On a satellite model's front ledge stand two dummy antenna cups that look outward and up. This part holds one cup and aims it.

Datum: a point on the ledge's upper face; x across, y toward the body, z up.
- The cup's flat back, 50 mm across, is centred on (0, 0, 38). It faces −y, tilted 30 degrees upward.
- An M4 stud from the cup enters the part by 8 mm. The cup is taken off for each transport.
- The ledge is 3 mm plywood with two 4 mm holes at (±10, 26). Screws of 3.5 mm come up through them and stand 13 mm above the ledge.
- The ledge's front edge runs askew. Within 20 mm to either side it comes nearest at y = −6. Behind, there is room to y = 50.
- A visitor may push the cup's end, 50 mm above the ledge, with 100 N.

Make four a year, to be painted black.

A block with one sloping face and holes from two directions would need several set-ups on a mill. For four a year I print it in PA12 and paint it.

It is 40 mm wide. The sloping seat is 40 by 40 mm, mostly hidden behind the cup, and the foot runs from y = −4 to 36, so it stays on the ledge. The stud is undone for every transport, and a thread in nylon would wear, so the seat has a 5.6 mm hole, 10 mm deep, for a brass M4 insert.

The ledge screws go in once and cut their own threads in 2.8 mm pilots, 15 mm deep. A push back on the cup tips the block over its rear edge, 10 mm behind the screws, so each is pulled with 100 × 50 / 10 / 2 = 250 N. That is why I use the full 13 mm of screw.

The part in CadQuery (millimetres):

```python
"""Cup wedge. Stands on the ledge and aims an upper cup."""

import math
import cadquery as cq

INSERT = {4: (5.6, 6.3, 8.1), 6: (8, 8.7, 12.7)}  # heat-set: its maker's hole, knurl, length
TAPPING = {3.5: (2.8, 4, 6.6, 2.9), 4.8: (3.9, 5.5, 9.1, 4)}  # pilot, clearance hole, head, its height
TAPPING_PILOT = TAPPING[3.5][0]
PILOT_DEPTH = 15
UPPER_CUP_AT = (283, -307, 38)
UPPER_CUP_RISE = 30
WEDGE_B, WEDGE_BASE, WEDGE_SCREWS = 40, (-4, 36), [(-10, 26), (10, 26)]


def sin(degrees):
    return math.sin(math.radians(degrees))


def cos(degrees):
    return math.cos(math.radians(degrees))


def polar(r, degrees):
    return r * cos(degrees), r * sin(degrees)


def insert_seat(plane, d):
    """Hole for a heat-set insert, with room beyond for the melt and the screw's tip."""
    return cq.Workplane(plane).circle(INSERT[d][0] / 2).extrude(-round(INSERT[d][2] + d / 2))


WEDGE_SEAT = cq.Plane(
    origin=(0, 0, UPPER_CUP_AT[2]),
    xDir=(1, 0, 0),
    normal=(0, -cos(UPPER_CUP_RISE), sin(UPPER_CUP_RISE)),
)

(front, back), middle, (dz, dy) = WEDGE_BASE, UPPER_CUP_AT[2], polar(WEDGE_B / 2, UPPER_CUP_RISE)
pilots = cq.Workplane("XY").pushPoints(WEDGE_SCREWS).circle(TAPPING_PILOT / 2).extrude(PILOT_DEPTH)

result = (
    cq.Workplane("YZ")
    .polyline([(front, 0), (back, 0), (back, middle), (dy, middle + dz), (-dy, middle - dz)])
    .close()
    .extrude(WEDGE_B / 2, both=True)
    .cut(insert_seat(WEDGE_SEAT, 4))
    .cut(pilots)
)
```
